- The tilting knuckle of a robot wrist. It holds the tool spindle and is itself held on one side only.
- Datum: wrist centre; x toward the tool, y the tilt axis (mm).
- Tilt side: bearing and seal sleeve, bore Ø60, between y = −46.5 and −60. A gear bolts on at y = −57.5 by six M4 on Ø51 and a Ø5 dowel at x = 25.5, z = 0. The fixed housing's face is at y = −48.
- On that axis inside: two bearings 12 × 28 × 8, y = −43 to −59, and a Ø43 retaining ring with six M3. Their Ø48.4 pinion goes in from +y.
- Tool side: bearing 70 × 86 × 8, x = 50 to 58; retainer with four M5 at (±38.5, ±38.5). A Ø77 gear turns behind it, back to x = 17.
- Rear, x = −38: seal 54 × 62 × 4.
- Tool: 98 N, 22 N·m; a clip on the head, held by two M4, takes its leads. Tilt drive: 60 N·m peak, ±190°.
- Oil inside, mist outside; 2,000 a year.

Two bores cross at the wrist centre and every opening needs a true seat. The head is therefore a hollow casting, milled from four sides: A356-T6, gravity die-cast, parted through both axes round a single core.

- The body stays at y ≥ −46.5 beside the housing, 1.5 mm clear. Only the Ø60 spigot reaches in.
- The +y opening is Ø52, so the Ø48.4 pinion passes. It also lets an anvil back the pinion while its gear is pressed on. A cap closes it.
- The pinion's bearings stand against a shoulder 3 mm thick and 0.2 mm proud of the boss, so their ring clamps them.
- The gear's six M4 clamp bearing and sleeve against the head's shoulder. Friction there, at about 31 mm radius, carries the 60 N·m peak at 2.2 kN each.
- The square front is 92 to 93 across. That leaves about 3 mm round the Ø86 seat, and only 1.1 mm beside the shallow O-ring recess, so this rim needs care in handling.
- The two M4 for the leads' clip, at x = 50, z = ±31, are tapped in the +y side, where nothing fixed stands in the head's way. On the −y side, even with the head straight, the housing's face would lie about 2 mm from them, and a clip under a 2.2 mm screw head would strike it.

The model, in build123d:

```python
"""Wrist head."""

import math
from collections import defaultdict
from functools import cache
from typing import NamedTuple
from build123d import *

CENTRE = [(0, 0)]
PITCH = {3: 0.5, 4: 0.7, 5: 0.8, 6: 1, 8: 1.25, 10: 1.5, 12: 1.75}
TAP_DRILL = {3: 2.5, 4: 3.3, 5: 4.2, 6: 5, 8: 6.8, 10: 8.5, 12: 10.2}
LEAD_IN = 0.5  # chamfer on every seat and spigot
STOCK = 3  # left on cast faces that are machined
POINT, JIG_POINT = (math.tan(math.radians(90 - angle / 2)) for angle in (140, 118))  # cones of the mill's drills and the jigs'
NIP = 0.2  # a clamp stands this far off its joint face, so that its screws load the bearing's ring


def way(side):
    """The direction "+X" ... "-Z"."""
    return Vector(*((1 if side[0] == "+" else -1) * (axis == side[1]) for axis in "XYZ"))


def point(side, level, spot=(0, 0)):
    """level is the coordinate along the side's axis, spot the other two in their order."""
    k = "XYZ".index(side[-1])
    return Vector(*spot[:k], level, *spot[k:2])


def on(side, level, spot=(0, 0), turn=0):
    """A place whose z points to that side."""
    across = (0, 1, 0) if side[1] == "X" else (1, 0, 0)
    return Plane(point(side, level, spot), across, way(side)).location * Rot(0, 0, turn)


def polar(radius, angle, centre=(0, 0)):
    return (centre[0] + radius * math.cos(math.radians(angle)), centre[1] + radius * math.sin(math.radians(angle)))


def bolt_circle(diameter, count, start=0, centre=(0, 0)):
    return [polar(diameter / 2, start + 360 * k / count, centre) for k in range(count)]


def grid(us, vs):
    return [(u, v) for u in us for v in vs]


def both(half):
    """The lower half of an outline or hole pattern, followed by its mirror image."""
    return [*half, *((u, -v, *rest) for u, v, *rest in reversed(half))]


def corner_arcs(corners):
    """For each corner (u, v) or (u, v, r) of a polygon: the point, or start, middle and end of its fillet."""
    out = []
    for before, here, after in zip([corners[-1], *corners], corners, [*corners[1:], corners[0]]):
        if len(here) == 2:
            out.append([here])
            continue
        tip = Vector(*here[:2])
        back, forth = ((Vector(*p[:2]) - tip).normalized() for p in (before, after))
        half = math.acos(back.dot(forth)) / 2
        leg, sag = here[2] / math.tan(half), here[2] / math.sin(half) - here[2]
        out.append([(p.X, p.Y) for p in (tip + back * leg, tip + (back + forth).normalized() * sag, tip + forth * leg)])
    return out


def polygon(axis, level, corners):
    """Sketch of a polygon with filleted corners across an axis."""
    runs = [[point(axis, level, p) for p in run] for run in corner_arcs(corners)]
    edges = []
    for run, following in zip(runs, [*runs[1:], runs[0]]):
        edges += [Edge.make_three_point_arc(*run)] if len(run) == 3 else []
        edges.append(Edge.make_line(run[-1], following[0]))
    return Face(Wire(edges))


def prism(axis, start, end, corners):
    return Solid.extrude(polygon(axis, start, corners), point(axis, end - start))


def spun(section, place=Location()):
    """A section of (radius, height) revolved about the z of a place."""
    return place * Solid.revolve(polygon("Y", 0, section), 360, Axis.Z)


def rod(diameter, z0, z1, place=Location()):
    return spun([(0, z0), (diameter / 2, z0), (diameter / 2, z1), (0, z1)], place)


def inside_corners(part):
    """The edges where the faces of a casting meet in a hollow."""
    sides, corners = defaultdict(list), []
    for face in part.faces():
        for edge in face.edges():
            sides[edge].append(face)
    for edge, faces in sides.items():
        if len(faces) == 2 and edge.length > 0.01:
            a, b = (face.normal_at(edge @ 0.5) for face in faces)
            corners += [edge] * (a.dot(b) < 0.97 and part.solid().is_inside(edge @ 0.5 + (a - b).normalized() * 0.2))
    return corners


def sunk(cut, steps):
    """The cutter's room at each spot, from steps of (radius, depth)."""
    section = [(0, -steps[0][1]), *((r, -depth) for r, depth in steps)]
    section += [(0, -steps[-1][1])] if steps[-1][0] else []
    return [spun(section, on(cut.side, cut.top, spot)) for spot in cut.spots]


class Facing(NamedTuple):
    """A free-standing face within the box (u0, v0, u1, v1)."""

    side: str
    level: float
    box: tuple
    stock: float = STOCK + 1

    def solids(self):
        u0, v0, u1, v1 = self.box
        face = polygon(self.side, self.level, [(u0, v0), (u1, v0), (u1, v1), (u0, v1)])
        return [Solid.extrude(face, way(self.side) * self.stock)]


class Bore(NamedTuple):
    """A round pocket; a seat is H7 and has a lead-in. cored: the hole that is there already."""

    side: str
    spots: list
    d: float
    top: float
    floor: float
    cored: float = 0
    seat: bool = False

    def solids(self):
        r = self.d / 2
        mouth = [(r + LEAD_IN, 0), (r, LEAD_IN)] if self.seat else [(r, 0)]
        return sunk(self, [*mouth, (r, abs(self.top - self.floor))])


class Spigot(NamedTuple):
    """A round boss with a lead-in, cleared out to a larger diameter."""

    side: str
    spots: list
    d: float
    top: float
    floor: float
    cleared: float

    def solids(self):
        r, out, depth = self.d / 2, self.cleared / 2, abs(self.top - self.floor)
        section = [(r - LEAD_IN, 0), (out, 0), (out, -depth), (r, -depth), (r, -LEAD_IN)]
        return [spun(section, on(self.side, self.top, spot)) for spot in self.spots]


class Drill(NamedTuple):
    """A hole that ends in the drill's "point", is "flat" at its floor, or is "reamed" to H7."""

    side: str
    spots: list
    d: float
    top: float
    floor: float
    kind: str = "point"
    cone: float = POINT

    def solids(self):
        r, depth = self.d / 2, abs(self.top - self.floor)
        ends = {
            "flat": [],
            "point": [(0, depth + r * self.cone)],
            "reamed": [(r - 0.1, depth), (r - 0.1, depth + 1), (0, depth + 1 + (r - 0.1) * POINT)],
        }
        return sunk(self, [(r, 0), (r, depth), *ends[self.kind]])


class Tap(NamedTuple):
    """A metric tapped hole, drilled two pitches deeper. fine: its pitch, if that isn't the coarse one."""

    side: str
    spots: list
    m: int
    top: float
    depth: float
    fine: float = 0

    @property
    def pitch(self):
        return self.fine or PITCH[self.m]

    @property
    def core(self):
        return self.m - self.fine if self.fine else TAP_DRILL[self.m]

    @property
    def drilled(self):
        return self.depth + 2 * self.pitch

    def solids(self):
        r, core = self.m / 2, self.core / 2
        steps = [(r, 0), (r, self.depth), (core, self.depth), (core, self.drilled), (0, self.drilled + core * POINT)]
        return sunk(self, steps)


def witness(side, spot, level, cone=POINT):
    """One of the two dimples that stand abreast when their axis is at zero"""
    sense = sum(way(side))
    return Drill(side, [spot], 2, level + 0.5 * sense, level - 0.7 * sense, cone=cone)


def machine(cuts):
    """Takes the features out of the part that is being built."""
    for cut in cuts:
        add(cut.solids(), mode=Mode.SUBTRACT)


FACE_DEPTH = 1.15
FACE_WIDTH = 2


class Bearing(NamedTuple):
    bore: float
    outside: float
    width: float
    race: float  # where the inner ring ends
    sold_as: str
    grams: float = 0


BEARINGS = {
    "7001": Bearing(12, 28, 8, 18.2, "angular-contact ball bearing 7001A, 12 x 28 x 8, matched for light preload", 21),
    "7201": Bearing(12, 32, 10, 20.2, "angular-contact ball bearing 7201B, 12 x 32 x 10, matched for light preload", 36),
    "7202": Bearing(15, 35, 11, 22.7, "angular-contact ball bearing 7202B, 15 x 35 x 11, matched for light preload", 45),
    "NK15": Bearing(15, 23, 16, 15, "needle roller bearing NK15/16, 15 x 23 x 16", 22),
    "NK17": Bearing(17, 25, 16, 17, "needle roller bearing NK17/16, 17 x 25 x 16", 24),
    "NK20": Bearing(20, 28, 16, 20, "needle roller bearing NK20/16, 20 x 28 x 16", 27),
    "6801": Bearing(12, 21, 5, 15.5, "deep-groove ball bearing 6801, 12 x 21 x 5", 6),
    "6813": Bearing(65, 85, 10, 73, "deep-groove ball bearing 6813, 65 x 85 x 10", 130),
    "RB11012": Bearing(110, 135, 12, 122, "crossed-roller bearing RB11012, 110 x 135 x 12", 400),
    "RA6008": Bearing(60, 76, 8, 68, "crossed-roller bearing RA6008, 60 x 76 x 8", 90),
    "RA7008": Bearing(70, 86, 8, 78, "crossed-roller bearing RA7008, 70 x 86 x 8", 100),
}
DOWEL_D, DOWEL_LENGTH = 5, 12
DOWEL_HOLE = DOWEL_LENGTH / 2 + 1
HEAD_REAR, HEAD_FRONT, HEAD_RADIUS, HEAD_BOSS, HEAD_CAP = -38, 56.5, 46, -57.5, 46.5
J6_BEARING, BEVEL_BEARING, BEVEL_POCKET = 50, -43, 52
BEVEL_SHOULDER, BEVEL_FACE = 3, BEVEL_BEARING - 2 * BEARINGS["7001"].width  # the wall behind the bevel pinion's bearings, and their outer face
HEAD_SHOULDER = -HEAD_RADIUS - 0.5
J5_GEAR_SCREWS, J5_GEAR_DOWEL = bolt_circle(51, 6, 30), (25.5, 0)
BEVEL_THRUST_SCREWS = bolt_circle(35, 6)
BEVEL_THRUST_D = 43
RETAINER_SCREWS = grid((-38.5, 38.5), (-38.5, 38.5))
HEAD_CAP_SCREWS, HEAD_HOLES = bolt_circle(60, 4, 45), grid([50], (-31, 31))  # the holes take a clip for the tool's leads
J6_O_FLOOR = HEAD_FRONT + NIP - FACE_DEPTH
WRIST_HEAD_CUTS = [
    Facing("+X", HEAD_FRONT, (-50, -50, 50, 50), 6),
    Bore("+X", CENTRE, BEARINGS["RA7008"].outside + 2 * FACE_WIDTH - 0.2, HEAD_FRONT, J6_O_FLOOR, 72),
    Bore("+X", CENTRE, BEARINGS["RA7008"].outside, J6_O_FLOOR, J6_BEARING, 72, seat=True),
    Bore("+X", CENTRE, 81, J6_BEARING, 20, 72),
    Bore("+X", CENTRE, 81, 20, 13, 54),
    Tap("+X", RETAINER_SCREWS, 5, HEAD_FRONT, 17),
    Facing("-X", HEAD_REAR, (-48, -48, 48, 48), 6),
    Bore("-X", CENTRE, 62, HEAD_REAR, HEAD_REAR + 4, 54, seat=True),
    Facing("+Y", HEAD_CAP, (-38, -38, 38, 38)),
    Bore("+Y", CENTRE, BEVEL_POCKET, HEAD_CAP, 5, 40, seat=True),
    Bore("+Y", CENTRE, BEVEL_POCKET - 1, 5, BEVEL_BEARING + BEVEL_SHOULDER),
    Facing("-Y", BEVEL_FACE + NIP, (-38, -38, 38, 38)),
    Spigot("-Y", CENTRE, BEVEL_THRUST_D, BEVEL_FACE + NIP, HEAD_BOSS, 78),
    Spigot("-Y", CENTRE, BEARINGS["RA6008"].bore, HEAD_BOSS, HEAD_SHOULDER, 78),
    Bore("-Y", CENTRE, BEARINGS["7001"].outside, BEVEL_FACE + NIP, BEVEL_BEARING, seat=True),
    Drill("-Y", CENTRE, 23, BEVEL_BEARING, BEVEL_BEARING + BEVEL_SHOULDER + 1.5, "flat"),
    Tap("-Y", J5_GEAR_SCREWS, 4, HEAD_BOSS, 11),
    Tap("-Y", BEVEL_THRUST_SCREWS, 3, BEVEL_FACE + NIP, 8.5),
    Drill("-Y", [J5_GEAR_DOWEL], DOWEL_D, HEAD_BOSS, HEAD_BOSS + DOWEL_HOLE, "reamed"),
    Tap("+Y", HEAD_HOLES, 4, HEAD_CAP, 6),  # away from the fixed housing
    Tap("+Y", HEAD_CAP_SCREWS, 3, HEAD_CAP, 6),
    witness("-X", (-34, 0), HEAD_REAR),
]


@cache
def wrist_head_skin():
    rear, front, r = HEAD_REAR - STOCK, HEAD_FRONT + STOCK, HEAD_RADIUS
    with BuildPart() as skin:
        square = both([(-r + 0.5, -r, 7), (r - 0.5, -r, 7)])
        flange = [(-r - 0.5, 0), *square[:2], (r + 0.5, 0), *square[2:]]
        extrude(polygon("X", 40, flange), 24, dir=(1, 0, 0))
        ends = [(43, 0), (44, -50), (front - 0.5, -50), (front + 0.5, 0), (front - 0.5, 50), (44, 50)]
        add(prism("Y", -50, 50, ends), mode=Mode.INTERSECT)
        add(spun([(0, rear - 1), (r - 7, rear, 6), (r - 0.8, -14, 30), (r - 0.8, 50), (0, 50)], on("+X", 0, turn=90)))
        near, far = BEVEL_FACE - STOCK, HEAD_CAP + STOCK
        drafted = prism("X", -40, 40, [(near - 0.5, 0), (near + 1, -40), (far - 1, -40), (far + 0.5, 0), (far - 1, 40), (near + 1, 40)])
        add(rod(70, near - 1, far + 1, on("+Y", 0)) & drafted)
        fillet(inside_corners(skin.part), 2.5)
    return skin.part


@cache
def wrist_head_room():
    section = [(0, -50), (28, -50), (28, 16), (37.5, 16, 3), (37.5, 66), (0, 66)]
    with BuildPart() as room:
        add(spun(section, on("+X", 0, turn=90)))
        add(spun([(0, -37), (22, -37, 4), (22, 72), (0, 72)], on("+Y", 0)))
    return room.part


with BuildPart() as head:
    add(wrist_head_skin())
    add(wrist_head_room(), mode=Mode.SUBTRACT)
    machine(WRIST_HEAD_CUTS)

result = head.part
```
